Force on a press gauge is shown by this hand, which sweeps 267° over a black dial in front of two scales with ticks between radii of 27 and 38.3 mm. Taking its back face as datum, the dial lies 2.0 mm behind and the window 2.7 mm in front; it is clamped on a brass hub whose 3.9 mm neck is 0.5 mm long between a 5.4 mm head and a staked lip. A hairspring returns it with only 0.03 N mm at the low end of the scale, so its own weight must hardly turn it in any position; it moves in glycol within a free radius of 41 mm, and the yearly number is 20,000.

Weight is the main concern. The long blade alone, in 0.5 mm aluminium, would pull with about 0.016 N mm when level, half of what the hairspring gives. A tail that widens to 11.5 mm nearly cancels this while reaching back only 18.3 mm.

It is blanked from aluminium 5052, which is light, and painted white against the black dial. The blade narrows from 3.2 mm to a rounded 1 mm tip at a radius of 37.5 mm, so it crosses the metric ticks and most of the US ones. Where it passes the metric base line, at 31.7 mm, it is 1.3 mm wide, less than the 1.9 mm between ticks.

An 8.5 mm boss surrounds the 4.0 mm hole and gives the hub's head and lip a full ring to clamp on.

The model, in OpenSCAD:

```openscad
// Pointer.

$fn = 96;

POINTER_T = 0.5;
POINTER_L = 37.5;
TIP_W = 1;
ROOT_W = 3.2;
BOSS_D = 8.5;
TAIL_L = 18.3;
TAIL_CORNER = 1.7;
TAIL_FLANK = [[-3.5, 1.9], [-10.5, 3], [-17.1, 7]];
HUB_NECK_D = 4;

ARC_STEPS = 48;
eps = 0.01;

function flip(p) = [p.x, -p.y];

// centre of the circle through three points
function arc_centre(a, b, c) =
    let (p = b - a, q = c - a, pp = p * p, qq = q * q)
    a + [q.y * pp - p.y * qq, p.x * qq - q.x * pp] / (2 * cross(p, q));

// signed angle from u to v
function turn(u, v) = atan2(cross(u, v), u * v);

// points of the arc from a through b to c, without c itself
function arc(a, b, c) =
    let (
        m = arc_centre(a, b, c),
        r = norm(a - m),
        start = atan2(a.y - m.y, a.x - m.x),
        sweep = turn(a - m, b - m) + turn(b - m, c - m)
    )
    [for (i = [0 : ARC_STEPS - 1])
        let (t = start + sweep * i / ARC_STEPS)
        m + r * [cos(t), sin(t)]];

module tail() {
    neck = TAIL_FLANK[0];
    middle = TAIL_FLANK[1];
    corner = TAIL_FLANK[2];
    polygon(concat(
        arc(neck, middle, corner),
        arc(corner, [-TAIL_L, 0], flip(corner)),
        arc(flip(corner), flip(middle), flip(neck)),
        [flip(neck)]
    ));
}

module needle() {
    tip_x = POINTER_L - TIP_W / 2;
    polygon([
        [0, ROOT_W / 2], [tip_x, TIP_W / 2],
        [tip_x, -TIP_W / 2], [0, -ROOT_W / 2]
    ]);
    translate([tip_x, 0]) circle(d = TIP_W);
}

module plan() {
    // round the two outer corners of the tail
    offset(r = TAIL_CORNER) offset(delta = -TAIL_CORNER) {
        tail();
        circle(d = BOSS_D);
    }
    needle();
}

difference() {
    linear_extrude(height = POINTER_T) plan();
    translate([0, 0, -eps])
        cylinder(d = HUB_NECK_D, h = POINTER_T + 2 * eps);
}
```
